- Guides one corner of a wheel carrier up and down a fixed vertical post. Four per shuttle: 1,200 a year.
- Datum: the post's axis.
- Post: Ø25. Bought bushes for it: Ø28 outside, 15 long.
- Carrier: a vertical steel plate, its face 32 mm from the axis; here it is 47 wide.
- A fixed arm holds the post at mid-height. It is 26 high and 44 wide, comes from the side away from the carrier, and ends 22 mm beyond the axis.
- Stroke 35 mm; the arm must never be touched.
- Height for the bracket and its stroke together: 135 mm, from the shuttle's underside to the lowered pallet strip above.
- Load: the carrier tips about a horizontal line along its face, with up to 390 N m on each bracket, while the bracket is down.
- Indoors, 1.5 million strokes, no regular greasing.

The tipping moment wants two bushes far apart, with the fixed arm between them. The gap must take the arm's 26, the stroke of 35 and 1 mm at either end: 63. With a 15 mm lug for each bush the bracket is 93 high, and 128 with its stroke. The bushes stand 78 apart, so each takes 390 / 0.078 = 5.0 kN, or 13 MPa on 25 × 15.

I mill it from S355 bar as a C, 44 wide. Both lugs are bored to Ø28 in line, because bushes out of line would bind on the post. There is 8 mm of steel beside each bore and 7 in front. The upper bush is pressed in from above and the lower one from below, so each bore has a lead-in of 0.5 mm on its lug's outer face: a sharp mouth would shave the bush.

The back between the lugs is only 8 thick, which leaves 2 mm to the arm's end. It lies flat on the carrier, which stiffens it. Four M8 threads, 14 deep, stand behind the lugs, where the forces enter.

The model, in build123d:

```python
"""Post bracket. The post stands on the z axis, and the back lies toward -y."""

from build123d import *

CHANGE_THROW = 17.5
CARRIER_IN = 437
POST_Y = 405
POST_BUSH_D = 28
LUG, LUG_PLAY, BRACKET_BACK, NOSE = 15, 1, 8, 26  # NOSE is the fixed arm's height; the carrier's drive ends the stroke, not the lugs
BRACKET = (44, CARRIER_IN - POST_Y + 21, NOSE + 2 * (CHANGE_THROW + LUG + LUG_PLAY))
BRACKET_BOLTS = [(i * 11, z) for i in (-1, 1) for z in (LUG / 2, BRACKET[2] - LUG / 2)]
LEAD_IN = 0.5
UP = (0, 0, 1)
DOWN = (0, 0, -1)
FRONT = (0, -1, 0)
BELOW = (Align.CENTER, Align.CENTER, Align.MAX)


def mouths(points, out):
    return Locations(*[Plane(p, z_dir=out) for p in points])


def hole(points, d, depth, out=UP):
    """Plain, reamed or tapped holes in a face that looks along out."""
    with mouths(points, out):
        Cylinder(d / 2, depth, align=BELOW, mode=Mode.SUBTRACT)


def bored(points, d, depth, out=UP):
    """A bore that fits, with its lead-in."""
    hole(points, d, depth, out)
    with mouths(points, out):
        Cone(d / 2, d / 2 + LEAD_IN, LEAD_IN, align=BELOW, mode=Mode.SUBTRACT)


def block(x0, x1, y0, y1, z0, z1, mode=Mode.ADD):
    with Locations(((x0 + x1) / 2, (y0 + y1) / 2, (z0 + z1) / 2)):
        Box(abs(x1 - x0), abs(y1 - y0), abs(z1 - z0), mode=mode)


back, front, high = POST_Y - CARRIER_IN, POST_Y - CARRIER_IN + BRACKET[1], BRACKET[2]
with BuildPart() as part:
    block(-BRACKET[0] / 2, BRACKET[0] / 2, back, front, 0, high)
    block(-BRACKET[0], BRACKET[0], back + BRACKET_BACK, front, LUG, high - LUG, Mode.SUBTRACT)
    bored([(0, 0, high)], POST_BUSH_D, LUG)
    bored([(0, 0, 0)], POST_BUSH_D, LUG, DOWN)  # the lower bush is pressed in from below
    hole([(x, back, z) for x, z in BRACKET_BOLTS], 8, 14, FRONT)

result = part.part
```
